On the front of each shoulder, a toy robot shows what looks like a pair of round blue lamps; they are not lit. The piece goes into a shallow pocket with rounded ends, 9.4 x 19.4 mm, inside a lip 1 mm high. Measured from the pocket's middle, two 4.15 mm holes lie 5 mm to each side along its length and pass through the 1.8 mm wall behind. Inside the arm a rib crosses behind the hole nearer the elbow, 2.1 mm below the pocket's floor. The same piece must fit the left and the right shoulder. It has to survive knocks and a child's fingernails, indoors. Two go on every robot, which makes 200,000 a year.

To look like a lamp it must be glossy and coloured through, and a fingernail must neither crack nor lift it. Polycarbonate, injection moulded in blue, does both.

A base of 9.2 x 19.2 mm and 1.1 mm thick fills the pocket with 0.1 mm to spare a side, and its top is about level with the lip, so there is no edge to pick at. Two 8 mm rims stand 10 mm apart and rise 0.7 mm above it, each round a small dome, which catch the light like lamps.

Behind each rim a plug, 4 mm across and 1.5 mm deep, enters a hole. The plugs locate the lens while it is cemented. I put the gate on the end of one plug, so the scar disappears inside the arm. At 2 mm, the plug nearer the elbow would end only 0.1 mm short of the rib, and a scar higher than that would hold the lens off its seat and bare an edge. So both plugs are 1.5 mm deep, which leaves the scar 0.6 mm at either end. The piece is the same from either end, so it fits both shoulders.

CAD program (OpenSCAD, mm):

```openscad
// Twin lens. The middle of the pocket's floor is at (51.4, 13.8, 26); Y runs along the pocket, Z out of it.

$fn = 96;

DRAFT = 1.5;
LAMP_HOUSE_TOP = 26;
LENSES = [[51.4, 8.8], [51.4, 18.8]];

// A drafted block that has its outline at base and narrows toward top.
module block(x0, x1, y0, y1, r, top, base) {
    high = top - base;
    hull()
        for (x = [x0 + r, x1 - r], y = [y0 + r, y1 - r])
            translate([x, y, base])
                cylinder(h = high, r1 = r, r2 = r - high * tan(DRAFT));
}

// A plug below, a rim and a dome with a rounded shoulder above.
module plug_lens() {
    shoulder = [1.4, 2];
    radius = 1;
    slope = atan2(0.7, 1.1);  // the dome's flank, from (2.5, 1.3) up to the shoulder
    centre = shoulder - [radius * tan(slope / 2), radius];
    steps = 12;

    rotate_extrude()
        polygon(concat(
            [[0, -1.5], [1.7, -1.5], [2, -1.2], [2, 0.5], [4, 0.5],
             [3.8, 1.8], [2.9, 1.8], [2.5, 1.3]],
            [for (i = [0 : steps])
                let (a = 90 - slope * (1 - i / steps))
                centre + radius * [cos(a), sin(a)]],
            [[0, 2]]
        ));
}

union() {
    block(46.8, 56, 4.2, 23.4, 4.4, LAMP_HOUSE_TOP + 1.1, LAMP_HOUSE_TOP);
    // the plugs leave the gate's scar 0.6 to the arm's rib
    for (at = LENSES)
        translate([at[0], at[1], LAMP_HOUSE_TOP])
            plug_lens();
}
```
